A floor-mounted welding robot stands on a pedestal made of a floor plate, a top plate and this upright between them. 400 are needed a year.

Datum: the centre of the floor plate's upper face.

- The top plate's underside lies 560 mm above the datum, parallel to the floor plate.
- The floor plate is 560 mm square, the top plate 520 mm.
- Keep clear of the M20 anchor nuts at ±240 mm in both directions, with room for a socket, and of the M20 threads through the top plate at ±196 mm.
- Four tooling holes at ±113 mm in the floor plate must stay uncovered. During machining, four rods pass from plate to plate at ±69 mm.
- The robot tips the pedestal with 1,250 N m at rest and 2,400 N m at its peak, in any direction.
- At rest, bending of this part may lower a point 2,000 mm out by 0.1 mm at the most.
- Indoors, with weld spatter and dust.

Stiffness decides this part. At 2,400 N m the stress is under 4 MPa, even across the corners, so mild steel S235 is ample.

The load comes from any side, and rods must pass up the middle, so I take square tube. At 300 mm with an 8 mm wall, its second moment of area is about 1.29 × 10⁸ mm⁴. At rest it tilts by 1.25 × 10⁶ × 560 / (210,000 × 1.29 × 10⁸) = 0.026 mrad, which lowers a point 2,000 mm out by 0.05 mm. A 200 mm tube of the same wall would let it sink 0.18 mm.

The 300 mm tube stands 46 mm inside the top plate's thread centres and 90 mm inside the anchors. Its inner faces, at ±142 mm, leave the tooling holes free.

It is sawn square to 560 mm, welded to both plates and painted with them. It needs no holes of its own.

The part in FreeCAD (millimetres):

```python
"""Column."""

import FreeCAD as App
import Part
from FreeCAD import Vector

PEDESTAL_H = 600
PLATE_T = 20
COLUMN_W = 300
COLUMN_WALL = 8


def rounded_box(width, radius, height):
    box = Part.makeBox(width, width, height, Vector(-width / 2, -width / 2, 0))
    corners = [e for e in box.Edges if e.BoundBox.ZLength > height / 2]
    return box.makeFillet(radius, corners)


height = PEDESTAL_H - 2 * PLATE_T
outer = rounded_box(COLUMN_W, 2 * COLUMN_WALL, height)
inner = rounded_box(COLUMN_W - 2 * COLUMN_WALL, COLUMN_WALL, height)
column = outer.cut(inner)

result = column
Part.show(result)
```
